When a small tracked toy crawler climbs, its nose can rear up; this piece at the tail must meet the floor before the nose has risen 30 degrees, and must clear the floor on the level. Taking the rear axle's centre as datum, the floor is 20 mm below, and the deck offers two boss faces 7 mm above, 4.7 mm behind and 15 mm either side of the middle, for 2.9 x 9.5 mm tapping screws driven from below; the deck's top is 14.5 mm above, its underside 12.5 mm, and the tracks leave 34 mm free on each side of the middle. A ribbon of four 1.2 mm cores leaves rearward along the middle and must be pinched against a deck rib that stands between the bosses, 4.7 mm behind the datum, and ends 7.95 mm above it. One side may have to carry the crawler's whole 2.1 N, nothing may reach more than 75 mm behind the axle, and 30,000 are needed a year.

The piece is a screwed base with two long skids, moulded in ABS for toughness against knocks. The base is 38 x 8 x 2 mm. Its top meets the bosses at 7 mm, which leaves the deck's rib a 0.95 mm gap to pinch the 1.2 mm cores. The screw seats stand 0.5 mm below the base, so the screw points end at 14 mm, under the deck's top.

The skids run 10 mm either side of the middle, leaving the ribbon free between them. Their soles drop to 0.8 mm above the axle and turn up at the tip, 53.5 mm behind it. They touch the floor at 26 degrees. Each is a 1.8 mm web on a 4.6 mm wide sole. At the base the web is 7.4 mm high: 2.1 N x 39 mm / 16.4 mm³ = 5 MPa. A bar joins the skids near their tips. Apart from the shallow screw seats, everything stands upward from the soles, so the mould parts along them and needs no slide.

The part in FreeCAD (millimetres):

```python
"""Stay. x = 0 is the drive axis, 78 mm ahead of the rear axle and level with it; x runs to the tail, z up."""

from math import radians, tan

import FreeCAD as App
import Part
from FreeCAD import Vector

SIDES = (-1, 1)  # left, right; the nose points to -x. "OUT" sizes run from the vehicle's middle plane, heights from the drive axis
DRAFT, RIB_DRAFT = 1, 0.6
SCREW_HOLE = 3.1
DECK_UNDER = 12.5
STAY_SCREW, STAY_BASE_X, STAY_BASE_Z, STAY_SEAT, SKID_OUT, SKID_FLANGE = (82.7, 15), (79, 87), (5, 7), 4.5, 10, 4.6
SKID_SOLE = [(79, 5), (98, 5), (121.5, 0.8), (124, 0.8), (126.3, 1.4), (128.3, 2.8), (129.8, 4.8), (131.5, 8.6)]
SKID_WEB_TOP = [(125.5, 12), (124, 9), (123, 7.9), (121.5, 7.5), (119.5, 7.6), (99, 12), (95, 12.4), (80, 12.4)]
SKID_FLANGE_TOP = [(127.9, 10.64), (127.4, 6), (126.4, 3.9), (124.5, 2.7), (121.6, 2.5), (98, 6.7), (79, 6.7)]
SKID_BAR = [(119.5, 1.16), (121.5, 0.8), (124, 0.8), (123.9, 3), (119.6, 3)]


def boss(x, y, d, z0, z1, draft=RIB_DRAFT):
    """A round boss: d across at z0, narrowing toward z1."""
    height = abs(z1 - z0)
    return Part.makeCone(d / 2, d / 2 - height * tan(radians(draft)), height, Vector(x, y, z0), Vector(0, 0, z1 - z0))


def bore(x, y, d, z0, z1):
    """A plain cored hole from z0 to z1."""
    return Part.makeCylinder(d / 2, z1 - z0, Vector(x, y, z0))


def flat(points):
    return Part.Face(Part.makePolygon(points + points[:1]))


def across(profile, y):
    return flat([Vector(x, y[0], z) for x, z in profile]).extrude(Vector(0, y[1] - y[0], 0))


def rounded(x, y, r, z):
    """The outline of a rectangle with corner radius r, at height z."""
    corners = (
        (x[1] - r, y[1] - r, 0),
        (x[0] + r, y[1] - r, 90),
        (x[0] + r, y[0] + r, 180),
        (x[1] - r, y[0] + r, 270),
    )
    arcs = [Part.makeCircle(r, Vector(cx, cy, z), Vector(0, 0, 1), a, a + 90) for cx, cy, a in corners]
    edges = []
    for arc, following in zip(arcs, arcs[1:] + arcs[:1]):
        edges += [arc, Part.makeLine(arc.valueAt(arc.LastParameter), following.valueAt(following.FirstParameter))]
    return Part.Wire(edges)


def drafted(x, y, r, z0, z1, draft=DRAFT):
    """A rounded rectangle extruded from z0 to z1 with draft."""
    inset = (z1 - z0) * tan(radians(draft))
    top = rounded((x[0] + inset, x[1] - inset), (y[0] + inset, y[1] - inset), r - inset, z1)
    return Part.makeLoft([rounded(x, y, r, z0), top], True, True)


def rib(profile, y, z0, z1):
    """A side profile (x, z) over the span y, thinning from z0 to z1."""
    start, end = min(x for x, _ in profile) - 2, max(x for x, _ in profile) + 2
    inset = (z1 - z0) * tan(radians(RIB_DRAFT))
    section = [(y[0], z0), (y[1], z0), (y[1] - inset, z1), (y[0] + inset, z1)]
    wedge = flat([Vector(start, v, z) for v, z in section]).extrude(Vector(end - start, 0, 0))
    return across(profile, (y[0] - 1, y[1] + 1)).common(wedge)


def about(middle, half):
    return middle - half, middle + half


low, high = SKID_SOLE[2][1], DECK_UNDER
stay = drafted(STAY_BASE_X, about(0, STAY_SCREW[1] + 4), 2, *STAY_BASE_Z)
for way in SIDES:
    screw = (STAY_SCREW[0], way * STAY_SCREW[1])
    stay = stay.fuse(rib(SKID_SOLE + SKID_WEB_TOP, about(way * SKID_OUT, 0.9), low - 1, high))
    stay = stay.fuse(rib(SKID_SOLE + SKID_FLANGE_TOP, about(way * SKID_OUT, SKID_FLANGE / 2), low - 1, high))
    stay = stay.fuse(boss(*screw, 6, STAY_BASE_Z[0] + 0.2, STAY_SEAT, draft=5))  # keeps the screw's point below the deck's top
    stay = stay.cut(bore(*screw, SCREW_HOLE, STAY_SEAT, STAY_BASE_Z[1]))
stay = stay.fuse(across(SKID_BAR, about(0, SKID_OUT)))

result = stay.removeSplitter()
Part.show(result)
```
